Wanted is the seal for a rectangular cover on the back of a robot's elbow, which keeps splash and dust from plugs and a belt drive. Sizes are about the cover's centre. The cover's edge is 156 x 110 mm with 9 mm corners. It stands on a lip 1.1 mm wide, and its hollow begins 4.3 mm in from the edge. Four M4 screws on 142 x 96 mm each have a foot 8 mm wide that runs out to the corner. Round them the hollow stops 12.1 mm from points on 148 x 102 mm, and the cover has a solid floor there, 1 mm off the housing beside the feet. Lip and feet hold the cover 1 mm off the housing between them. The housing's opening is 147 x 101 mm, with a solid land in each corner that reaches in to 63.6 mm and 40.6 mm from the centre lines. The cover comes off for service. 1,500 are needed each year.

Between lip and hollow there is a channel 3.2 mm wide and 1 mm high. A band of closed-cell EPDM foam 3 mm wide fits it with 0.1 mm of play on each side; open cells would soak splash through at so light a squeeze. Cut from 1.5 mm sheet, it is squeezed by a third, which makes up for the draft and flatness of a moulded cover. Adhesive on one side keeps it in the cover when that is taken off.

The screws are the leak to avoid, since their holes go through the cover. At each corner the band turns inward and passes round the foot on the inside, still 3 mm wide, so every screw stays on the wet side. This loop reaches in to 63.9 and 40.9 mm from the centre lines, and just stays on the housing's corner land.

The outline is 153.6 x 107.6 mm. One steel-rule die cuts the closed band in a single stroke.

The model, in CadQuery:

```python
"""Elbow gasket."""

import cadquery as cq

FOAM = 1.5
LIP = 1.1                           # a cover stands on this rim round its gasket
SEAL_W = 3                          # a gasket's width
ELBOW_NEAR = -90
ELBOW_FAR = 72
ELBOW_H = 116
ELBOW_W = ELBOW_FAR - ELBOW_NEAR


def corners(w, h):
    return [(a * w / 2, b * h / 2) for a, b in ((1, 1), (-1, 1), (-1, -1), (1, -1))]


REAR_POINTS = corners(ELBOW_W - 20, ELBOW_H - 20)
SEAL_PLAY = 0.1                     # beside a gasket
LEDGE = LIP + SEAL_W + 2 * SEAL_PLAY        # from a shallow cover's edge to its room
DIAGONALS = (45, 135, 225, 315)     # from each screw out to the edge
FOOT = 8


def outline(inset):
    return (
        cq.Workplane("XY")
        .box(ELBOW_W - 6 - 2 * inset, ELBOW_H - 6 - 2 * inset, FOAM, centered=(True, True, False))
        .edges("|Z")
        .fillet(9 - inset)
    )


def feet(width):
    slots = cq.Workplane("XY")
    for (x, y), way in zip(REAR_POINTS, DIAGONALS):
        slots = slots.add(
            cq.Workplane("XY")
            .transformed(offset=(x, y, 0), rotate=(0, 0, way))
            .center(5, 0)
            .slot2D(10 + width, width)
            .extrude(FOAM)
        )
    return slots.combine()


result = (
    outline(0)
    .cut(outline(LEDGE - SEAL_PLAY))
    .union(feet(FOOT + 2 * (SEAL_PLAY + SEAL_W)))
    .cut(feet(FOOT + 2 * SEAL_PLAY))
    .intersect(outline(LIP + SEAL_PLAY))
    .clean()
)
```
